A dust duct on a moving machine head divides one air stream into two. Its body is a sheet-steel trough that already has a back, a top and a bottom; the front and both ends are open and must be closed.

- The trough is 460 mm wide and 215 mm high outside, of 2 mm sheet.
- From the back's outer face, top and bottom reach 164 mm forward.
- All hose connections and the mounting arms are on the trough.
- Suction inside up to 3 kPa. The air carries wood chips, so the inside should be smooth and the joints tight.
- The duct is never opened in use.
- Needed: 150 a year.

One piece can close all three openings: a front panel with an end wall bent back on either side. That leaves joints only where the trough already has edges, and none across the air stream.

The panel is 464 mm wide, so its 2 mm end walls lie outside the 460 mm trough. It is as high as the trough, 215 mm, and is to rest on the front edges of its top and bottom. The end walls are 168 mm deep overall and pass the trough's back by 2 mm, which leaves a step for the weld.

Each bend has an inside radius of 2 mm. If the bends ran the full height, the square front corners of the trough's top and bottom would run into them and hold the panel up to 2 mm off. So both bends are notched at top and bottom, 2.5 mm deep and 4.5 mm along panel and end wall. The trough's corners stand in these four notches, and the weld fills the gap of about 2 mm that is left round them.

Suction sets the thickness. At 3 kPa, a 2 mm panel of this size bows about 0.4 mm. At 1 mm it would have an eighth of the bending stiffness, bow far more and drum. DC01 bends cleanly at this thickness. The part is laser-cut, bent twice, welded on and powder-coated. It needs no holes.

CAD program (CadQuery, mm):

```python
"""Splitter front. z = 0 is the panel's outer face; Z points backward, to the outer face of the trough's back at z = 166, and Y up."""

import cadquery as cq

SKIN = 2
BEND_R = {2: 2, 3: 3, 5: 5, 6: 8}  # inside radius by thickness
SPLITTER = (460, 215, 166)
NOTCH = (BEND_R[SKIN] + SKIN + 0.5, SKIN + 0.5)  # length and depth: they clear the bend and the trough's sheet by 0.5
STANDING = (True, True, False)


def pan(w, l, t, x):
    """Sheet w x l outside, lying on z = 0, with flanges x high at both ends of X."""
    inside = (
        cq.Workplane("XY", origin=(0, 0, t))
        .box(w - 2 * t, l, x - t, centered=STANDING)
        .faces("<Z").edges("|Y").fillet(BEND_R[t])
    )
    return (
        cq.Workplane("XY")
        .box(w, l, x, centered=STANDING)
        .faces("<Z").edges("|Y").fillet(BEND_R[t] + t)
        .cut(inside)
    )


notches = (
    cq.Workplane("XY")
    .rarray(SPLITTER[0] + 2 * SKIN - NOTCH[0], SPLITTER[1] - NOTCH[1], 2, 2)  # the trough's square corners stand in these
    .box(NOTCH[0], NOTCH[1], NOTCH[0], centered=STANDING)
)

piece = pan(SPLITTER[0] + 2 * SKIN, SPLITTER[1], SKIN, x=SPLITTER[2] + SKIN).cut(notches)

result = piece
```
